Each gripper has three of these swinging fingers, so 3,000 a year. From the pivot's centre, x outward and z up: a 2 mm steel pin carries the finger in a slot 4.2 mm wide, in a body whose flat is at x = 1.7 and underside at z = −8.2. A web closes the slot below z = −4.9, out to x = −1.6.

A piston ramp in a 4.3 mm groove drives the upper end. Open, it passes through x = −6.6, z = 6.4 and leans outward by 17.5° going up; it then drops 5.5 mm and must turn the finger 13.2°, pushing with up to 17 N along its travel. A spring, 2.2 mm outside and 3.85 long, presses outward from x = −3.35, z = −3.6. At the bottom sit two soft pads side by side, each 7.5 × 18 mm and 2.5 thick, faces at x = 18.2, lower ends at z = −33.2. Each has two 2.5 mm pegs 9 mm apart, with 3.3 mm necks that stretch slightly. The pads may be pushed outward with 10 N at their lower ends.

A 4 mm blade fits both the slot and the ramp's groove. Its nose has a 1.5 mm radius centred 8.2 mm above the pivot; at that height the 5.5 mm drop gives the 13.2° asked for. The nose slides under load every cycle, so the finger is milled from 6061-T6 flat bar and hard anodised.

At the body's lower edge the blade turns outward into a T-shaped arm, a 4 × 3 mm rib on a 6 × 2 mm flange, and ends in a jaw 15 mm wide, 24 high and 3.5 thick. That thickness stretches the pads' necks by 0.2 mm. Four 2.6 mm holes take the pegs.

The spring sits in a 2.4 mm pocket that is 0.6 mm longer downward, so its lip swings clear of the coils. This is the weakest section: 10 N at a 30 mm lever gives about 70 MPa, well under the alloy's 240. The pivot hole has 0.03 mm of play.

The model, in build123d:

```python
"""Finger."""

from math import cos, radians, sin, tan
from build123d import *

BODY_Z = 25  # above the fingertips
BODY_H = 30
ROOF_T = 2.5
BORE_DEPTH = BODY_H - ROOF_T
PIVOT_R, PIVOT_H = 8.3, 8.2
PIN_D = 2
PIN_HOLE_D = PIN_D + 0.03  # reamed, in body and finger
LEAD_IN = 0.3  # at bores and shaft ends
PAD_W = 7.5
PAD_H = 18
PAD_T = 2.2
STUD_H = 0.3
PEG_PITCH = 9
PISTON_H = 13.7
NEST_DEPTH = 0.8
NEST_FLOOR = PISTON_H - NEST_DEPTH
RAMP_FOOT_R = 1.7
RAMP_ANGLE = 17.5
CROWN_Z = BODY_Z + BORE_DEPTH
PLUG_PROUD = 1
PLUG_Z = BODY_Z - PLUG_PROUD
WAIST_H = 5.6
OPENING = 53
JAW_OVER_PAD = 6
PIVOT_Z = BODY_Z + PIVOT_H
JAW_W, JAW_H, JAW_T = 2 * PAD_W, 24, JAW_OVER_PAD - PAD_T - STUD_H
JAW_OUT = OPENING / 2 + JAW_OVER_PAD - PIVOT_R
JAW_IN, JAW_TIP, JAW_TOP = JAW_OUT - JAW_T, -PIVOT_Z, JAW_H - PIVOT_Z
PAD_Z, PEG_HOLE_D = JAW_TIP + PAD_H / 2, 2.6
FLANGE_W, FLANGE_T, FLANGE_START = 6, 2, 1.3
FLANGE_BLEND = 3  # in front of the jaw, above the pads
BLADE_T, RIB_H, RIB_END_R, RIB_BLEND = 4, 3, 2.5, 3
BACK, KNEE, TAIL_TOP, TAIL_LEAN, CROWN_R, TAIL_EDGE = 2.8, 6.8, 12.4, 25, 1.3, 0.3
NOSE_R, NOSE_Z = 1.5, 8.2  # rides on its ramp
NOSE_X = (RAMP_FOOT_R + (PIVOT_Z + NOSE_Z - CROWN_Z + NEST_FLOOR) * tan(radians(RAMP_ANGLE))
          + NOSE_R / cos(radians(RAMP_ANGLE)) - PIVOT_R)
THROAT_X, THROAT_R, NAPE_LEAN = -2.4, 1.7, 10  # the hollows under and over the nose
INSTEP, HEEL_X = (-0.4, -4.4), 0.8  # clear of the slot's web when shut
SPRING_SEAT_D, SPRING_SEAT_X, SPRING_SEAT_WALL = 2.4, 0.5, 0.5
SPRING_ROOM = 0.6  # the pocket is this much longer downward, so that its lip swings clear of the coils
SPRING_SEAT_Z = PLUG_Z + WAIST_H - PIVOT_Z
UP = (Align.CENTER, Align.CENTER, Align.MIN)


def polar(angle, r=1, z=0):
    """A point, or an offset, at that angle round the origin."""
    return [r * cos(radians(angle)), r * sin(radians(angle)), z]


def corner(sketch, point):
    """The vertex of a sketch at that point."""
    return sketch.vertices().sort_by_distance((*point, 0))[0]


def blade_outline():
    """Nose, tail, pivot boss, heel and rib of a finger."""
    lean = radians(TAIL_LEAN)
    crown = Vector(BACK - (TAIL_TOP - CROWN_R - KNEE) * tan(lean) - CROWN_R / cos(lean), TAIL_TOP - CROWN_R)
    back, top, front = (crown + Vector(polar(angle, CROWN_R)) for angle in (TAIL_LEAN, 90, 180 - NAPE_LEAN))
    brow, chin = (NOSE_X, NOSE_Z + NOSE_R), (NOSE_X, NOSE_Z - NOSE_R)
    nape, throat = (front.X - (front.Y - brow[1]) * tan(radians(NAPE_LEAN)), brow[1]), (THROAT_X, chin[1])
    rib_end, rib_root = (JAW_OUT, JAW_TOP + RIB_H), (BACK, JAW_TOP + RIB_H)
    with BuildSketch() as blade:
        with BuildLine():
            Polyline(chin, throat, (THROAT_X, 0), INSTEP, (HEEL_X, JAW_TOP), (JAW_OUT, JAW_TOP), rib_end, rib_root,
                     (BACK, KNEE), back)
            ThreePointArc(back, top, front)
            Polyline(front, nape, brow)
            ThreePointArc(brow, (NOSE_X - NOSE_R, NOSE_Z), chin)
        make_face()
        for point, radius in ((throat, THROAT_R), (nape, THROAT_R), (INSTEP, RIB_BLEND), (rib_end, RIB_END_R),
                              (rib_root, RIB_BLEND)):
            fillet(corner(blade, point), radius)
    return blade.sketch


def flange_outline():
    """The arm's flange and the jaw under it."""
    root = (JAW_IN, JAW_TOP - FLANGE_T)
    with BuildSketch() as flange:
        Polygon((FLANGE_START, JAW_TOP), (FLANGE_START, JAW_TOP - FLANGE_T), root, (JAW_IN, JAW_TIP),
                (JAW_OUT, JAW_TIP), (JAW_OUT, JAW_TOP), align=None)
        fillet(corner(flange, root), FLANGE_BLEND)
    return flange.sketch


blade, flange = Plane.XZ * blade_outline(), Plane.XZ * flange_outline()
with BuildPart() as finger:
    extrude(blade, amount=BLADE_T / 2, both=True)
    tail = finger.edges().filter_by(Plane.XZ).filter_by(lambda edge: edge.bounding_box().min.Z > -TAIL_EDGE)
    chamfer(tail, TAIL_EDGE)  # leads into the body's slot and the piston's groove
    extrude(flange, amount=FLANGE_W / 2, both=True)
    with Locations((JAW_IN + JAW_T / 2, 0, JAW_TIP)):
        Box(JAW_T, JAW_W, JAW_H, align=UP)
    with Locations(*[Plane((0, side * BLADE_T / 2, 0), z_dir=(0, side, 0)) for side in (1, -1)]):
        CounterSinkHole(PIN_HOLE_D / 2, PIN_HOLE_D / 2 + LEAD_IN, counter_sink_angle=90)
    with Locations(Plane((JAW_IN, 0, PAD_Z), x_dir=(0, 1, 0), z_dir=(-1, 0, 0))):
        with GridLocations(PAD_W, PEG_PITCH, 2, 2):
            CounterSinkHole(PEG_HOLE_D / 2, PEG_HOLE_D / 2 + LEAD_IN, counter_sink_angle=90)
    seat = Plane((SPRING_SEAT_X, 0, SPRING_SEAT_Z), x_dir=(0, 0, -1), z_dir=(-1, 0, 0))
    with BuildSketch(seat):  # spring seat, and the longer pocket before it
        Circle(SPRING_SEAT_D / 2)
    with BuildSketch(seat.offset(SPRING_SEAT_WALL)):
        with Locations((SPRING_ROOM / 2, 0)):
            SlotCenterToCenter(SPRING_ROOM, SPRING_SEAT_D)
    extrude(amount=SPRING_SEAT_X - THROAT_X, mode=Mode.SUBTRACT)

result = finger.part
```
